Each of a delivery robot's two cargo levels rests on a shelf, and one design must serve both: 6,000 a year. From the shelf's upper face, x forward, in mm: side walls at y ±190 have M4 nuts at x -135, -60 and 10, height 11.5. The cargo tub stands on pads at x 60 and -35, y ±90, with 10 kg in it. A threshold needs M4 nuts at (135, ±160) and (190, ±70). The lower shelf rests on M6 posts at (35, ±45) and holds a cover by small screws at (30, ±150), (100, ±60) and (185, ±110). The upper one carries a 17 mm wide stiffening bar under its front edge, a camera at (203, ±25), and door locks with M4 nuts at (155.5, ±117) and (171.5, ±145) and M5 at (176, ±98). Pads of the outer side shells bear on the shelf's sides at y ±190, x 50 to 98, height 8. The doors' outer face lies at x 247 or beyond in the middle, and curves back to x 215 at y ±184.

A flat sheet with two bent lips suits both levels, and holes that one level leaves unused do no harm. I take 3 mm aluminium 5052, which bends well and keeps weight down high in the robot.

With 98 N in the middle of a 380 mm span and 250 mm of width at work, the stress is 98 × 380 / 4 / 375 = 25 MPa, so strength is no concern. Sag is. The same strip on free supports would sink almost 3 mm. The posts hold the lower shelf up, and the upper one uses twelve 4.5 mm holes round its front half for the stiffening bar.

The lips rise 18.5 mm above the face and take three screws a side. They end at x 104, and the flat runs on to x 212 with 70 mm corner radii, which keeps it behind the curved doors. Clinch nuts give steel threads in the soft sheet.

The part in FreeCAD (millimetres):

```python
"""Shelf. Its upper face is z = 0. Both tiers have the same shelf."""

import math
import FreeCAD as App
import Part
from FreeCAD import Vector

DOOR_PULL = 60
SHELF_T = 3
SHEET_T = 2
FRAME_Y = 190
SLOT_ROOF_SCREWS = [(x, side * y) for x, y in ((30, 150), (100, 60), (185, 110)) for side in (-1, 1)]
SILL_SCREWS = [(x, side * y) for x, y in ((135, 160), (190, 70)) for side in (-1, 1)]
LINER_RIM = 110
LOCK = (186, 118)  # on the ceiling over the lower tier's left keeper
LOCK_SCREWS = [(-26, -16), (-26, 16)]
KEEPER_T = 3
KEEPER_TIP = 11
BUFFER_AT = (KEEPER_T / 2, -KEEPER_TIP - 11.6)
POSTS = [(35, 45)]
SHELF_REAR, SHELF_FRONT, SHELF_LIP, SHELF_SCREWS = -158, 212, 18.5, [(x, 11.5) for x in (-135, -60, 10)]  # heights from its upper face
SHELF_HALF, SHELF_FRONT_R = FRAME_Y - 2 * SHELF_T, 70  # of its flat
BRACE_W = 17
BRACE_SCREW_X, BRACE_SCREW_ANGLE, BRACE_SCREW_Y = (50, 95, 140), 30, (100, 50)  # along its leg, corner and front, out of the way of the threshold's screw seats
BAND_EYE_SCREW = (203, 25)
Y, Z = Vector(0, 1, 0), Vector(0, 0, 1)
CLINCH = {3: 4.2, 4: 5.4, 5: 6.4}  # holes for self-clinching nuts


def heading(angle):
    return Vector(math.cos(math.radians(angle)), math.sin(math.radians(angle)), 0)


def both_sides(points):
    return [(x, side * y) for x, y in points for side in (-1, 1)]


def at_height(points, z):
    return [(x, y, z) for x, y in points]


def lock_points(points):
    """Plan of points at both locks: x is the way that the bolt shoots, and side * y the way that the leaf opens."""
    plan = []
    for side in (-1, 1):
        way = heading(side * (DOOR_PULL - 90))
        for t, n in points:
            p = Vector(LOCK[0], side * LOCK[1], 0) + way * t + Z.cross(way) * (side * n)
            plan.append((p.x, p.y))
    return plan


def oval_plate(rear, front, half, rear_r, front_r):
    plate = Part.makeBox(front - rear, 2 * half, SHELF_T, Vector(rear, -half, -SHELF_T))
    for x, r in ((rear, rear_r), (front, front_r)):
        corners = [e for e in plate.Edges
                   if abs(e.CenterOfMass.x - x) < 1e-4 and abs(e.CenterOfMass.z + SHELF_T / 2) < 1e-4
                   and abs(abs(e.CenterOfMass.y) - half) < 1e-4]
        plate = plate.makeFillet(r, corners)
    return plate


def trough(x0, x1, half, z0, z1, r):
    """A block along the robot, with its two lower long edges rounded."""
    block = Part.makeBox(x1 - x0, 2 * half, z1 - z0, Vector(x0, -half, z0))
    bends = [e for e in block.Edges
             if abs(abs(e.CenterOfMass.y) - half) < 1e-4 and abs(e.CenterOfMass.z - z0) < 1e-4]
    return block.makeFillet(r, bends)


def holes(d, points, way=Z, reach=4.5):
    """Pins that cut holes through a wall. A hole of a whole thread size is tapped."""
    return [Part.makeCylinder(d / 2, 2 * reach, Vector(*p) - way * reach, way) for p in points]


BRACE_CORNER = Vector(SHELF_FRONT - SHELF_FRONT_R, SHELF_HALF - SHELF_FRONT_R, 0) + heading(BRACE_SCREW_ANGLE) * (SHELF_FRONT_R - BRACE_W / 2)
BRACE_SCREWS = both_sides([*[(x, SHELF_HALF - BRACE_W / 2) for x in BRACE_SCREW_X], (BRACE_CORNER.x, BRACE_CORNER.y), *[(SHELF_FRONT - BRACE_W / 2, y) for y in BRACE_SCREW_Y]])

flat = oval_plate(SHELF_REAR, SHELF_FRONT, SHELF_HALF, 4, SHELF_FRONT_R)

# the flanges, bent up from the flat
x0, x1 = SHELF_REAR + 10, LINER_RIM - 6
outside = trough(x0, x1, FRAME_Y, -SHELF_T, SHELF_LIP, 2 * SHELF_T)
inside = trough(x0 - 1, x1 + 1, FRAME_Y - SHELF_T, 0, SHELF_LIP + 1, SHELF_T)
shelf = flat.fuse(outside.cut(inside)).removeSplitter()

cutters = holes(6.6, at_height(both_sides(POSTS), 0))
cutters += holes(3.4, at_height(SLOT_ROOF_SCREWS, 0))
cutters += holes(4.5, [(x, side * FRAME_Y, z) for x, z in SHELF_SCREWS for side in (-1, 1)], Y)
cutters += holes(4.5, at_height(BRACE_SCREWS, 0))
cutters += holes(CLINCH[4], at_height(SILL_SCREWS, -SHELF_T))
cutters += holes(CLINCH[3], at_height(both_sides([BAND_EYE_SCREW]), -SHELF_T))
cutters += holes(CLINCH[4], at_height(lock_points(LOCK_SCREWS), 0))
cutters += holes(CLINCH[5], at_height(lock_points([BUFFER_AT]), 0))

result = shelf.cut(cutters).removeSplitter()
Part.show(result)
```
